The fixed shaft of a robot's hub motor lies in a slot under an aluminium arm. Design the piece that clamps it there.

- Shaft: 15 mm in diameter, with two level flats 12 mm apart, each 9 mm wide. It is hollow, with an 8 mm bore for the leads, and may be squeezed with 14 kN at most.
- The lower flat stands 1 mm below the arm's underside.
- The arm is 30 mm wide along the shaft and runs on for 25 mm past the shaft's axis.
- M6 threads in the arm: 8 mm to either side along the shaft, 15 mm before and behind the axis.
- A brake starts 1 mm outside the arm.
- The motor's reaction reaches 12 N m and must not rock the shaft.
- Indoor use; 4,000 a year.

The cap is a small beam: four screws pull its ends up while the shaft's flat pushes down in the middle.

Tightened to 4 N m, each M6 screw pulls with about 4 / (0.2 × 0.006) = 3.3 kN, or 13.3 kN in all, which the hollow shaft may take. On a flat 9 mm wide that resists 13.3 kN × 4.5 mm = 60 N m of rocking, five times the motor's peak.

Each pair of screws acts 10.5 mm from the edge of the flat: 6.7 kN × 10.5 = 70 N m. A section 30 mm wide and 8 thick has 320 mm³, so the stress is 219 MPa, just under the 235 of mild steel. The torque is therefore a limit, and the screws are tightened crosswise.

The plate is 46 mm long and as wide as the arm, so it clears the brake. It is laser cut with 4 mm corners, its 6.6 mm holes are drilled in a jig, and it is zinc plated.

CAD program (CadQuery, mm):

```python
"""Axle cap."""

import cadquery as cq

CLEAR = {3: 3.4, 4: 4.5, 5: 5.5, 6: 6.6, 8: 8.4, 10: 10.5}  # clearance holes
SIDES = (-1, 1)
ARM_W = 30
CAP_L, CAP_T = 46, 8  # its screws are tightened crosswise to 4 N m and no more, which the cap and the hollow shaft bear
CAP_SCREWS = [(s * 8, y) for s in SIDES for y in (-15, 15)]

cap = (
    cq.Workplane("XY")
    .box(ARM_W, CAP_L, CAP_T, centered=(True, True, False))
    .edges("|Z")
    .fillet(4)
    .faces(">Z")
    .workplane(origin=(0, 0, CAP_T))
    .pushPoints(CAP_SCREWS)
    .hole(CLEAR[6])
)

result = cap
```
